Running along a tile cutter's rail, this piece carries the lever that scores and snaps the tile. Measure from the rail's axis at the piece's mid-length, x toward the tiler. The rail is 25 mm wide and 22 mm high; each side has a groove with two 45° tracks whose lines meet 4 mm from the centre. Four 608 bearings at x = ±37 roll under the upper tracks on M8 screws, with a 0.5 mm shim between each bearing and its seat. Two 626 bearings at x = 16 roll on the lower tracks, on M6 eccentric studs that are turned and locked from outside. The lever's hub, 53.9 mm wide with its shims, turns on a 10 x 70 mm shoulder screw at x = 37, z = 31, and lifts with up to 1700 N. The lever's yoke passes behind x = 49. At the fence end, travel must stop on a rail screw's head, 13 mm across and 5 mm high, which a key must still reach. 8,000 a year, in tile dust.

The carriage holds six bearings and a pivot true to one rail, in a shape that wraps round it. It is die cast in aluminium A380 with a slide from each end, and powder coated; then the hub faces, pivot hole, pivot boss and bearing seats are machined.

It is 96 mm long and 68 mm wide. The pivot lies directly above the rear 608 pair, so these take the lift: 1700 / (2 × cos 45°) = 1200 N each, against a static rating of 1370 N. On each side a 4.5 mm web ties the rear bearing's seat to the roof, so the seat isn't left hanging on the side wall alone.

Two 7 mm walls stand beside the hub, 54 mm apart. With a low boss, they fill 69.9 mm of the screw's 70 mm shoulder, so that tightening the nut doesn't pinch the lever. Outer faces left cast and coated wouldn't ensure this. Two coats of 0.06 to 0.08 mm add up to 0.16 mm, and a die casting this wide can come out some 0.2 mm over size. The walls would then stand 0.16 + 0.2 - 0.1 = 0.26 mm past the shoulder, and the nut would draw them in by as much, while the hub has only 0.1 mm of play between them. So the boss is cast 0.5 mm higher, then milled after coating to 69.9 mm over both walls. The lower slopes, 4 mm thick, take the studs. A hollowed block under the roof meets the rail screw's head, and a 12 mm slot in the roof admits the key.

The part in CadQuery (millimetres):

```python
"""Carriage."""

from math import radians, sqrt, tan
import cadquery as cq

DRAFT = 1.5
TAP_M8 = 8
DRILL_M8 = 6.8
SHIM_T = 0.5
RAIL_W = 25
RAIL_H = 22
GROOVE_FLOOR = 6
GROOVE_DEPTH = 5.5
RAIL_HEAD_D = 13
GROOVE_ROOT = RAIL_W / 2 - GROOVE_DEPTH - GROOVE_FLOOR / 2
CARRIAGE_L = 96
CARRIAGE_W = 68
CARRIAGE_TOP = 23
CARRIAGE_BOTTOM = -16.5
CARRIAGE_DRAFT = 1
TOWER_X, TOWER_TOP, TOWER_GAP, TOWER_WALL = 13.5, 44, 54, 5
SLOT_W, SLOT_L, CORE_X = 12, 36, -11  # the slot lets a key reach the rail screw
STOP_X, STOP_W, STOP_WRAP = -24, 18, 2  # a block under the roof meets that screw's head and ends the stroke
PIVOT_X, PIVOT_Z, HUB_SEAT_X, HUB_SEAT_Z = 37, 31, 22, 22.6
PIVOT_HOLE = 10.1
PIVOT_BOSS = 17
PIVOT_BOSS_H = 1.9
PIVOT_STOCK = 0.5  # cast on the boss, milled off after coating
BEARING_D = 22
BEARING_W = 7
GUIDE_D = 19
BEARING_X, ADJUSTER_X, BEARING_EDGE, SEAT_THREAD = 37, 16, 4.9, 10.5
ROOF_Z, SIDE_WALL, MOUTH_W, SKIRT_V, SKIRT_T, SHELF_U, SHELF_V = 18, 4, 37, 20.6, 4, (12.1, 19.5), 2.5
TIE_Y = (18, 22.5)  # a web ties each rear shelf to the roof against the breaking force
SEAT_U, SEAT_V = BEARING_EDGE + BEARING_W + SHIM_T, BEARING_D + 0.6
POCKET_L, POCKET_R, POCKET_V = 23.5, 5.5, -3
POCKETS = [(-BEARING_X, SEAT_U, SEAT_V), (BEARING_X, SEAT_U, SEAT_V), (ADJUSTER_X, 15.2, SKIRT_V), (ADJUSTER_X, 20.6, 12)]  # x, floor u, wall v
STUD_HOLE = 6.1


def outline(corners):
    """A wire through corners (x, y), or (x, y, radius) where they are round."""
    wire = cq.Wire.makePolygon([cq.Vector(c[0], c[1], 0) for c in corners], close=True)
    for x, y, radius in [c for c in corners if len(c) == 3]:
        corner = cq.Vector(x, y, 0)
        nearest = min(wire.Vertices(), key=lambda v: (v.Center() - corner).Length)
        wire = wire.fillet2D(radius, [nearest])
    return wire


def mirrored(half):
    """The corners of a section that is symmetric about its upright axis."""
    return [*half, *[(-c[0], *c[1:]) for c in reversed(half) if c[0]]]


def slope(length, angle=DRAFT):
    return length * tan(radians(angle))


def drafted(plane, wire, length, angle):
    """A solid that starts as the wire on the plane and narrows along its length, with sharp corners kept sharp."""
    end = wire.offset2D(-slope(abs(length), angle), "intersection")[0].moved(cq.Location((0, 0, length)))
    return cq.Workplane(obj=cq.Solid.makeLoft([wire, end]).moved(plane.location))


def in_groove(u, v):
    """y and z of a point beside the rail."""
    return GROOVE_ROOT + (u + v) / sqrt(2), (u - v) / sqrt(2)


def groove_plane(side, x, u, v, way):
    """A plane at that point whose normal is +u, -u, +v or -v."""
    y, z = in_groove(u, v)
    normal = {"+u": (side, 1), "-u": (-side, -1), "+v": (side, -1), "-v": (-side, 1)}[way]
    return cq.Plane(origin=(x, side * y, z), xDir=(1, 0, 0), normal=(0, *normal))


def carriage_cores():
    """The two hollows that meet inside the carriage: the front one with the slot, the rear one with the lever's pocket."""
    side, mouth = CARRIAGE_W / 2 - SIDE_WALL, MOUTH_W / 2
    shelf_top, (tie_in, tie_out) = SHELF_U[1] * sqrt(2) + GROOVE_ROOT, TIE_Y
    over = [(side, ROOF_Z, 3), (side, shelf_top - side, 1.5)]
    under = [(*in_groove(SHELF_U[0], SHELF_V), 1.5), (*in_groove(SHELF_U[0], 16.5), 1), (*in_groove(15.5, 17.4), 1.3), (*in_groove(15.5, SKIRT_V - 0.2), 1.3),
             (mouth, mouth - GROOVE_ROOT - (SKIRT_V - 0.2) * sqrt(2)), (mouth, CARRIAGE_BOTTOM - 3)]
    end = CARRIAGE_L / 2

    front = drafted(
        cq.Plane.named("YZ", (-end, 0, 0)),
        outline(mirrored([*over, (*in_groove(SHELF_U[1], SHELF_V), 1.5), *under])),
        end + CORE_X, CARRIAGE_DRAFT,
    )
    slot = (
        cq.Workplane("XY")
        .add(outline([(-end, -SLOT_W / 2 - 1), (SLOT_L - end, -SLOT_W / 2, 5.5), (SLOT_L - end, SLOT_W / 2, 5.5), (-end, SLOT_W / 2 + 1)]))
        .toPending()
        .extrude(CARRIAGE_TOP - ROOF_Z + 3)
        .translate((0, 0, ROOF_Z - 3))
    )
    # the stop, hollowed to the screw's head
    stop = drafted(
        cq.Plane.named("YZ", (CORE_X, 0, 0)),
        outline(mirrored([(STOP_W / 2, RAIL_H / 2 + 0.8, 2), (STOP_W / 2, ROOF_Z + 1)])),
        STOP_X - STOP_WRAP - CORE_X, 2,
    )
    head = (
        cq.Workplane("XY", origin=(STOP_X - RAIL_HEAD_D / 2 - 0.2, 0, RAIL_H / 2))
        .circle(RAIL_HEAD_D / 2 + 0.2)
        .extrude(ROOF_Z + 2 - RAIL_H / 2)
    )
    front = front.union(slot).cut(stop).union(head)

    rear_plane = cq.Plane.named("YZ", (end, 0, 0))
    beside = drafted(
        rear_plane,
        outline([*over, (tie_out, shelf_top - tie_out, 2), (tie_out, ROOF_Z, 2)]),
        CORE_X - end, CARRIAGE_DRAFT,
    )
    middle = drafted(
        rear_plane,
        outline(mirrored([(2, RAIL_H / 2 + 2.5, 1), (2, ROOF_Z, 2),  # a rib under the roof backs the stop
                          (tie_in, ROOF_Z, 3), (tie_in, tie_in - GROOVE_ROOT - SHELF_V * sqrt(2), 2), *under])),
        CORE_X - end, CARRIAGE_DRAFT,
    )
    pocket = drafted(
        rear_plane,
        outline(mirrored([(TOWER_GAP / 2 - 0.2, CARRIAGE_TOP - 1.2, 1.5), (TOWER_GAP / 2 - 0.2, TOWER_TOP + 3)])),
        TOWER_X + TOWER_WALL - end, CARRIAGE_DRAFT + 0.5,
    )
    rear = middle.union(beside).union(beside.mirror("XZ")).union(pocket)
    return front, rear


def carriage_casting():
    end, half = CARRIAGE_L / 2, CARRIAGE_W / 2
    skirt = (SKIRT_V + SKIRT_T) * sqrt(2) + GROOVE_ROOT
    casting = drafted(
        cq.Plane.named("XZ"),
        outline([(-end, CARRIAGE_BOTTOM, 1.5), (end, CARRIAGE_BOTTOM, 1.5), (end, TOWER_TOP, 6), (TOWER_X, TOWER_TOP, 1.5),
                 (TOWER_X, CARRIAGE_TOP, 1.5), (-end, CARRIAGE_TOP, 1.5)]),
        half, CARRIAGE_DRAFT,
    )
    # the lower slope
    lower = (
        cq.Workplane("YZ")
        .polyline([(-half, half - skirt), (-half, -half), (half - skirt, -half)])
        .close()
        .extrude(CARRIAGE_L, both=True)
    )
    # the shoulder in front of the tower
    shoulder = (
        cq.Workplane("YZ", origin=(TOWER_X + slope(half, CARRIAGE_DRAFT), 0, 0))
        .polyline([(-half, 12), (-half + 3.5, CARRIAGE_TOP), (-half, CARRIAGE_TOP)])
        .close()
        .extrude(-CARRIAGE_L)
    )
    # a low boss over the adjuster
    boss = drafted(
        cq.Plane.named("XZ", (0, -half, 0)),
        cq.Workplane("XY").center(ADJUSTER_X, 2).slot2D(13, 8, 90).val(),
        0.8, 45,
    )
    pivot_boss = cq.Workplane(obj=cq.Solid.makeCone(
        PIVOT_BOSS / 2 + 0.3, PIVOT_BOSS / 2, PIVOT_BOSS_H + PIVOT_STOCK,
        pnt=cq.Vector(PIVOT_X, half, PIVOT_Z), dir=cq.Vector(0, 1, 0),
    ))
    front, rear = carriage_cores()
    return (
        casting.cut(lower)
        .cut(shoulder)
        .union(boss)
        .mirror("XZ", union=True)
        .union(pivot_boss)
        .cut(front)
        .cut(rear)
    )


carriage = carriage_casting()
for side in (-1, 1):
    for x, floor, wall in POCKETS:
        section = cq.Sketch().rect(POCKET_L, wall - POCKET_V).vertices().fillet(POCKET_R)
        carriage = carriage.cut(
            cq.Workplane(groove_plane(side, x, floor, (wall + POCKET_V) / 2, "-u"))
            .placeSketch(section)
            .extrude(floor + 8)
        )
    for x in (-BEARING_X, BEARING_X):
        seat = groove_plane(side, x, SEAT_U, BEARING_D / 2, "-u")
        carriage = carriage.cut(cq.Workplane(seat).circle(TAP_M8 / 2).extrude(-SEAT_THREAD))
        carriage = carriage.cut(cq.Workplane(seat).circle(DRILL_M8 / 2).extrude(-(SEAT_THREAD + 2)))
    carriage = carriage.cut(
        cq.Workplane(groove_plane(side, ADJUSTER_X, GUIDE_D / 2, SKIRT_V + SKIRT_T, "+v"))
        .circle(STUD_HOLE / 2)
        .extrude(-(SKIRT_T + 1))
    )

# the two faces that hold the lever's hub
hub_seat = (
    cq.Workplane("XY", origin=(HUB_SEAT_X + CARRIAGE_L / 2, 0, HUB_SEAT_Z))
    .rect(CARRIAGE_L, TOWER_GAP)
    .extrude(TOWER_TOP)
    .edges("|Z")
    .fillet(POCKET_R)
)
pivot = (
    cq.Workplane("XZ", origin=(PIVOT_X, 0, PIVOT_Z))
    .circle(PIVOT_HOLE / 2)
    .extrude(CARRIAGE_W, both=True)
)

# the boss is milled after coating, to 69.9 over both walls, so that the nut can't pinch the lever
boss_stock = (
    cq.Workplane("XZ", origin=(PIVOT_X, CARRIAGE_W / 2 + PIVOT_BOSS_H, PIVOT_Z))
    .circle(PIVOT_BOSS / 2 + 1)
    .extrude(-2 * PIVOT_STOCK)
)

result = carriage.cut(hub_seat).cut(pivot).cut(boss_stock)
```
